A valve coil of 2,000 turns of 0.25 mm enamelled wire needs a former that insulates it from the steel round it; the valve goes into 2,000 flow controllers a year. The former slides over a 13 mm steel column and stands on a steel ring at z = 0, inside a housing with a 25 mm bore and a roof at z = 43, from which a wave washer, 15.2 x 22 mm and 0.9 high when fitted, presses it down with up to 35 N. The coil gives off up to 3 W in surroundings of up to 50 °C, and both its leads go down through a slot in the ring, 3 mm wide and open to the rim, that reaches in to a radius of 9.7 mm.

A thin-walled insulating spool, needed by the thousand, suits injection moulding. PA6 with 30% glass keeps its stiffness beside a warm coil.

The spool is 42.1 mm long, which fills the height under the washer. Its 15.4 mm barrel and 24.5 mm cheeks leave 39.5 mm of winding length, enough for the wire in about 14 layers. The cheeks are 1.3 mm thick at the barrel and 1.1 mm at the rim.

Two core pins meet in the middle of the bore. It is 13.2 mm there and opens at 0.6° to each end, so the pins release and the column is guided at the waist. The mouths are rounded by 1.5 mm and the barrel's corners by 0.6 mm.

A slot in the lower cheek lets the first lead out at the barrel. It widens outwards from 2.2 to 3 mm, so the mould can open. A flat on the cheeks keeps the gate mark 0.85 mm from the housing.

The part in build123d (millimetres):

```python
"""Bobbin. The origin is the middle of its length, 21.05 above the ring that it stands on."""

import math
from build123d import *

COIL_DEPTH = 68.5
POLE_BORE = 13.2
BOSS_TOP = 17.5
FLUX_H = 8
LEAD_SLOT_W = 3
WAVE_H = 0.9
BOBBIN_D, BOBBIN_BARREL, BOBBIN_CHEEK, DRAFT = 24.5, 15.4, 1.3, 0.6
BOBBIN_ROOT_R, BOBBIN_MOUTH_R = 0.6, 1.5
GATE_FLAT_Y = BOBBIN_D / 2 - 0.6  # a flat on the cheeks keeps the gate's vestige clear of the housing
BOBBIN_Z = BOSS_TOP + FLUX_H
BOBBIN_L = COIL_DEPTH - WAVE_H - BOBBIN_Z
BOBBIN_MOUTH = POLE_BORE + BOBBIN_L * math.tan(math.radians(DRAFT))
COIL_L = BOBBIN_L - 2 * BOBBIN_CHEEK

with BuildPart() as bobbin:
    with BuildSketch(Plane.XZ) as section:
        Polygon((POLE_BORE / 2, 0), (BOBBIN_BARREL / 2, 0), (BOBBIN_BARREL / 2, COIL_L / 2), (BOBBIN_D / 2, COIL_L / 2 + 0.2),
                (BOBBIN_D / 2, BOBBIN_L / 2), (BOBBIN_MOUTH / 2, BOBBIN_L / 2), align=None)
        fillet(section.vertices().sort_by_distance((BOBBIN_BARREL / 2, COIL_L / 2, 0))[0], BOBBIN_ROOT_R)
        fillet(section.vertices().sort_by_distance((BOBBIN_MOUTH / 2, BOBBIN_L / 2, 0))[0], BOBBIN_MOUTH_R)
        mirror(about=Plane.XZ)
    revolve(axis=Axis.Z)
    with Locations((0, GATE_FLAT_Y)):
        Box(BOBBIN_D, BOBBIN_D, BOBBIN_L, align=(Align.CENTER, Align.MIN, Align.CENTER), mode=Mode.SUBTRACT)
    with BuildSketch():
        with Locations(((BOBBIN_D + BOBBIN_BARREL) / 4 + 0.1, 0)):
            Trapezoid(LEAD_SLOT_W, (BOBBIN_D - BOBBIN_BARREL) / 2, 85, rotation=90)  # lets the start lead out at the barrel
    extrude(amount=-BOBBIN_L / 2, mode=Mode.SUBTRACT)

result = bobbin.part
```
